Upper part of a folding lamp's base. It stores make-up, carries the pole, and the lamp's head closes it. Datum: table top, base centre; y rearward; mm.

- Lid: 165 square, corners R65, underside z 42.6. Its hinge, 24 wide, hangs to z 16.5 and y −73.
- Pole bracket: foot 26 x 30 x 4, centre y 59.7, underside z 6; tail 22 wide, 5.5 high, to y 76.7. Screws from below: 2.9 at (±6.5, 70.7), 2.2 at (0, 50).
- Pole sleeve: pivots at y 70, z 28. Upright, its heel, 28 wide, must stop against y 77 at z 40 to 42. Folded, its axis is at z 23, diameter 21.4 at y 10. Sprung noses at x ±15.2, y 56, z 23.2 need an upright catch.
- Pivot screw: 3 mm key from the left.
- Cover: seam z 4, 2.2 screws at (±42, ±42). Ballast top: z 8.
- Bracket moment: 1.8 N m.
- Storage: 130 brush, items 20 thick.
- 100,000 a year.

The tray needs smooth pockets above and screw bosses below, so I make it double-walled: a 1.8 mm skirt round pockets with 1.4 mm walls. ABS, injection moulded and cored from below, suits this shape and volume.

The pockets are 24 mm deep, and the right one runs the full length for the brush. Their 4° draft thickens the mould steel between pocket and skirt towards its root. The ribs at the two rear cover screws start at y 36. From y 34, the left one couldn't leave the mould: its front end would run 1.8 mm past the flat of the pocket's underside, under the rounded edge, and leave a gap of up to 0.9 mm there.

A 32 mm channel takes the folded pole and the lid's hinge. The bracket's foot sits in a socket with a 2 mm floor, which relieves the screws of side loads. The channel's rear wall is open under the rim, where the pivot turns.

Two pads stand 0.9 mm into the noses' path. Their ramps lean 30° from upright, so a push on the pole releases them. A rib at y 10 carries the folded sleeve, and a slot from the left rear pocket admits the key.

CAD program (FreeCAD, mm):

```python
"""Tray. Double-walled: a skirt round three pockets and the channel that takes the folded pole."""

import FreeCAD as App
import Part
from FreeCAD import Vector
from math import radians, tan

SIZE, CORNER = 165, 65
WALL, RIB = 1.8, 1.1
DRAFT, FINE_DRAFT = 1, 0.5
SEAM_Z, RIM_Z = 4, 42
RIM_INSET, DIVIDER_W, CHANNEL_W, CHANNEL_END, CROSS_Y, WELL_R = 6.5, 6.5, 32, 77, 30, 3
POCKET_Z, POCKET_DRAFT, CHANNEL_Z, WELL_WALL, FLOOR_T = 18, 4, 10, 1.4, 2
UNDER_Z = CHANNEL_Z - FLOOR_T
COVER_GRID = 84
BOSS_D = 5
PILOT_D = 1.7
CUP_D = 8
REAR_RIB_Y = 36  # the flat of the rear left pocket's underside starts at 35.8
FOLD_Y, FOLD_Z, KEY_SLOT = 70, 28, 4
LUG_FOOT_W = 26
LUG_TOE = 22
LUG_POST = 8
LUG_Y = 70.7
LUG_Z = 6
LUG_PITCH = 13
LUG_CLEAR = 3.4
LUG_TAIL = 6
LUG_TAIL_W = 22
TOE_Y = 50
TOE_CLEAR = 2.6
POLE_Y = 65
SLEEVE_D = 22.4
HEEL_FRONT = 53
PAD_X, PAD_END, DETENT = 14.3, 67, 0.9  # the pole sleeve's noses stand so far over two pads in the channel
CREST_Z, RAMP = 23.2, 30  # nose and pad meet on a ramp that leans so many degrees from upright and ends at the nose's crest
SLEEVE_DRAFT = 0.6
REST_Y = 10
PLAY = 0.2
LIP = 1


def rounded(width, length, radius, z=0, x=0, y=0):
    """A rectangular wire centred on x, y, with its corners rounded if there is a radius."""
    a, b = width / 2 - radius, length / 2 - radius
    corners = [Vector(x + i * a, y + j * b, z) for i, j in ((1, 1), (-1, 1), (-1, -1), (1, -1))]
    if radius == 0:
        return Part.makePolygon(corners + corners[:1])
    arcs = [
        Part.makeCircle(radius, corner, Vector(0, 0, 1), 90 * i, 90 * i + 90)
        for i, corner in enumerate(corners)
    ]
    edges = []
    for i, arc in enumerate(arcs):
        following = arcs[(i + 1) % 4]
        line = Part.makeLine(arc.valueAt(arc.LastParameter), following.valueAt(following.FirstParameter))
        edges += [arc, line]
    return Part.Wire(edges)


def block(width, length, z, height, x=0, y=0, radius=0, draft=DRAFT):
    """A block that starts at z and narrows with the draft; a negative height goes down."""
    inset = abs(height) * tan(radians(draft))
    end_radius = radius - inset if radius else 0
    start = rounded(width, length, radius, z, x, y)
    end = rounded(width - 2 * inset, length - 2 * inset, end_radius, z + height, x, y)
    return Part.makeLoft([start, end], True, True)


def wells(wall=0, floor=0):
    """The three pockets and the channel, grown by a wall and a floor."""
    front, deep = RIM_INSET - SIZE / 2, RIM_Z - CHANNEL_Z + floor
    sections = []
    for down in (0, deep):  # the channel's front end leans like the pockets' walls
        lean, slope = (down * tan(radians(angle)) - wall for angle in (DRAFT, POCKET_DRAFT))
        start, end = front + slope, CHANNEL_END - lean
        sections.append(
            rounded(CHANNEL_W - 2 * lean, end - start, LIP + wall, RIM_Z - down, 0, (start + end) / 2)
        )
    solids = [Part.makeLoft(sections, True, True)]

    inset = RIM_INSET + WELL_R
    channel_w = CHANNEL_W + 2 * (DIVIDER_W + WELL_R)
    cross_w = DIVIDER_W + 2 * WELL_R
    plan = Part.Face(rounded(SIZE - 2 * inset, SIZE - 2 * inset, CORNER - inset))
    plan = plan.cut(Part.makePlane(channel_w, SIZE, Vector(-channel_w / 2, -SIZE / 2, 0)))
    plan = plan.cut(Part.makePlane(SIZE, cross_w, Vector(-SIZE, CROSS_Y - cross_w / 2, 0)))

    pocket_floor = POCKET_Z - floor
    grow = WELL_R + wall
    shrink = (RIM_Z - pocket_floor) * tan(radians(POCKET_DRAFT))
    for face in plan.Faces:
        wire = face.OuterWire
        top = wire.makeOffset2D(grow).Wires[0].translated(Vector(0, 0, RIM_Z))
        bottom = wire.makeOffset2D(grow - shrink).Wires[0].translated(Vector(0, 0, pocket_floor))
        pocket = Part.makeLoft([top, bottom], True, True)
        edges = [e for e in pocket.Edges if e.BoundBox.ZMax < pocket_floor + 0.1]
        solids.append(pocket.makeFillet(0.9 + wall, edges))
    return solids


def detent_pads():
    """A pad on each wall of the channel: the heel's nose stands on the ramp at its top, and comes back over its sloping rear end."""
    wall = CHANNEL_W / 2
    low, high = (PAD_X + DETENT + (z - CREST_Z) * tan(radians(RAMP)) for z in (CHANNEL_Z, FOLD_Z))
    ramp = Part.makePolygon([
        Vector(low, 0, CHANNEL_Z),
        Vector(high, 0, CHANNEL_Z),
        Vector(high, 0, FOLD_Z),
        Vector(low, 0, CHANNEL_Z),
    ])
    under_ramp = Part.Face(ramp).extrude(Vector(0, SIZE / 2, 0))
    height = FOLD_Z - CHANNEL_Z
    bottom = Part.makePolygon([
        Vector(PAD_X - 0.1, HEEL_FRONT - 1, CHANNEL_Z),
        Vector(wall + 0.3, HEEL_FRONT - 1, CHANNEL_Z),
        Vector(wall + 0.3, PAD_END + 0.7, CHANNEL_Z),
        Vector(PAD_X - 0.1, PAD_END - 3, CHANNEL_Z),
        Vector(PAD_X - 0.1, HEEL_FRONT - 1, CHANNEL_Z),
    ])
    top = bottom.makeOffset2D(-height * tan(radians(FINE_DRAFT))).Wires[0].translated(Vector(0, 0, height))
    pad = Part.makeLoft([bottom, top], True, True).common(under_ramp)
    return [pad, pad.mirror(Vector(0, 0, 0), Vector(1, 0, 0))]


def tray_openings():
    """Cut from below: the channel's rear wall under the rim, where the pivot turns, and a slot from the rear left pocket for the fold screw's key."""
    rear = block(CHANNEL_W - 0.4, 3, SEAM_Z, RIM_Z - WALL - SEAM_Z, 0, CHANNEL_END + 0.8)
    slot = block(
        DIVIDER_W + 4,
        KEY_SLOT + 0.8,
        SEAM_Z,
        FOLD_Z + KEY_SLOT / 2 - SEAM_Z,
        -(CHANNEL_W + DIVIDER_W) / 2 - 1,
        FOLD_Y,
    )
    return [rear, slot]


jackets, rooms, pads, openings = wells(WELL_WALL, FLOOR_T), wells(), detent_pads(), tray_openings()
socket = (0, LUG_Y - LUG_TOE / 2)

tray = block(SIZE, SIZE, SEAM_Z, RIM_Z - SEAM_Z, radius=CORNER)
tray = tray.makeFillet(1, [e for e in tray.Edges if e.BoundBox.ZMin > RIM_Z - 0.1])
# cored from below
core = block(SIZE - 2 * WALL, SIZE - 2 * WALL, SEAM_Z, RIM_Z - SEAM_Z - WALL, radius=CORNER - WALL)
tray = tray.cut(core).fuse(jackets).cut(rooms).fuse(pads)

# socket of the lug
tray = tray.fuse(
    block(LUG_FOOT_W + 2 * WALL, LUG_TOE + LUG_POST + 2 * WALL, UNDER_Z, SEAM_Z - UNDER_Z, *socket, radius=1)
)
# its corners are all but sharp at the bottom and round off as it widens
tray = tray.cut(
    block(
        LUG_FOOT_W + 0.05,
        LUG_TOE + LUG_POST + 0.05,
        LUG_Z,
        CHANNEL_Z - LUG_Z,
        *socket,
        radius=0.001,
        draft=-DRAFT,
    )
)
# notch for the lug's tail
tray = tray.cut(
    block(LUG_TAIL_W + 2 * PLAY, 2 * LUG_TAIL, LUG_Z, CHANNEL_Z - LUG_Z, 0, LUG_Y, draft=-DRAFT)
)
tray = tray.cut(openings)

boss_h = UNDER_Z + FLOOR_T - POCKET_Z
grid = [(x, y) for x in (-COVER_GRID / 2, COVER_GRID / 2) for y in (-COVER_GRID / 2, COVER_GRID / 2)]
boss_tip_r = BOSS_D / 2 + boss_h * tan(radians(DRAFT))
tray = tray.fuse([Part.makeCone(boss_tip_r, BOSS_D / 2, -boss_h, Vector(x, y, UNDER_Z)) for x, y in grid])
# ribs, of which the front two bear on the ballast, and the rear two start clear of the left pocket's rounded edge
for start, end in ((-COVER_GRID / 2 - CUP_D, CUP_D - COVER_GRID / 2), (REAR_RIB_Y, COVER_GRID / 2 + CUP_D)):
    tray = tray.fuse([
        block(RIB + 0.2, end - start, POCKET_Z - FLOOR_T, boss_h, x, (start + end) / 2)
        for x in (-COVER_GRID / 2, COVER_GRID / 2)
    ])

# rest for the folded sleeve
sleeve_r = SLEEVE_D / 2 - (FOLD_Y - REST_Y + FOLD_Z - RIM_Z) * tan(radians(SLEEVE_DRAFT))
tray = tray.fuse(
    block(CHANNEL_W / 2, RIB + 0.3, CHANNEL_Z, FOLD_Z - FOLD_Y + POLE_Y - sleeve_r - CHANNEL_Z, 0, REST_Y)
)

tray = tray.cut([
    Part.makeCylinder(PILOT_D / 2, POCKET_Z - FLOOR_T - UNDER_Z - 2, Vector(x, y, UNDER_Z))
    for x, y in grid
])
tray = tray.cut([
    Part.makeCylinder(LUG_CLEAR / 2, LUG_Z - SEAM_Z, Vector(x, LUG_Y, SEAM_Z))
    for x in (-LUG_PITCH / 2, LUG_PITCH / 2)
])
tray = tray.cut(Part.makeCylinder(TOE_CLEAR / 2, LUG_Z - SEAM_Z, Vector(0, TOE_Y, SEAM_Z)))

result = tray.removeSplitter()
Part.show(result)
```
